- The skirt of a removable lid on a sheet-steel equipment box. A separate flat strip, 540 mm long, closes one long side.
- Datum: z = 0 at the box's rim, x and y from the box's middle.
- Box: 650 x 540 mm outside, corner radius 16 mm, wall 1.5 mm. Guide strips inside the wall stand up past the rim, and the skirt must slide over them with 0.8 mm of play all round.
- Lid top: a flat plate inside the skirt, its upper face at z = 31.
- Screws at z = 11: three on the long side opposite the strip at x = -250, 0 and 250, and two on each short side at y = -150 and 150. They have 4 mm shoulders.
- Load: 34 kg of rack and kit passes down to the rim.
- Handled often, so no sharp edges. 200 a year.

The guide strips lie 1.5 mm inside the box's face. Sheet of 1.5 mm with 0.8 mm of play therefore comes out 0.8 mm proud of the box: 651.6 x 541.6 mm, with corners of 16.8 mm. Centred, it overlaps the rim by 0.7 mm, of which the broken edges of band and rim leave 0.3 mm flat to carry the load. The screws' shoulders are 3 mm long and seat 2.1 mm inside the box's face, so their heads stand 0.1 mm off the skirt on all four sides and let it shift no further: at least 0.2 mm stays flat.

A closed ring could not be taken off the press brake. The band is one strip, about 1.8 m long and 31 mm high, with four corners bent in small steps to match the box. Its ends meet the flat closing strip on the straight side, where a weld is easy to grind flush.

The seven holes are 5 mm for the 4 mm shoulders, which leaves room to line up the lid.

DC01 suits the bends and the visible surface. The long edges are brushed to a 0.2 mm break for the hands.

The part in CadQuery (millimetres):

```python
"""Lid band."""

import cadquery as cq

EDGE_BREAK = 0.2  # brushed onto the cut edges of blanks that are too large to tumble
SHEET = 1.5
CORNER_R = 16
BOX_L, BOX_W, BOX_Z, SHELL_H, BAND_H = 650, 540, 237, 201, 31
RIGHT_WALL_L = 540  # shell and lid band are closed by flat pieces, welded in and ground flush
BAND_Z = BOX_Z + SHELL_H
LID_SCREW_Z, SIDE_SCREW_XS, END_SCREW_YS = 449, (-250, 0, 250), (-150, 150)
LID_PLAY, LID_HOLE = 0.8, 5  # play all round the lips, whose nuts are flush


def box_block(inset, height):
    """Block with the box's rounded plan, so far inside the box's outer face."""
    return (
        cq.Workplane("XY")
        .box(BOX_L - 2 * inset, BOX_W - 2 * inset, height, centered=(True, True, False))
        .edges("|Z")
        .fillet(CORNER_R - inset)
    )


def wrap(height, larger=0):
    """Sheet bent round the box's four corners, open on the right."""
    opening = (
        cq.Workplane("XY")
        .center(0, BOX_W / 2)
        .rect(RIGHT_WALL_L, CORNER_R)
        .extrude(height)
    )
    return box_block(-larger, height).cut(box_block(SHEET - larger, height)).cut(opening)


band = wrap(BAND_H, LID_PLAY)

# Cut edges are broken on both sides; the short edges at the ends of bends are drawn square
rims = band.faces("|Z").edges().filter(lambda e: e.Length() > 4 * SHEET)
ends = band.edges("|Z").filter(lambda e: abs(e.Center().x) < RIGHT_WALL_L / 2 + SHEET)
band = rims.add(ends).chamfer(EDGE_BREAK)

# Small holes stay square for their screws
side_holes = (
    cq.Workplane("XZ")
    .pushPoints([(x, LID_SCREW_Z - BAND_Z) for x in SIDE_SCREW_XS])
    .circle(LID_HOLE / 2)
    .extrude(BOX_W, both=True)
)
end_holes = (
    cq.Workplane("YZ")
    .pushPoints([(y, LID_SCREW_Z - BAND_Z) for y in END_SCREW_YS])
    .circle(LID_HOLE / 2)
    .extrude(BOX_L, both=True)
)

result = band.cut(side_holes).cut(end_holes)
```
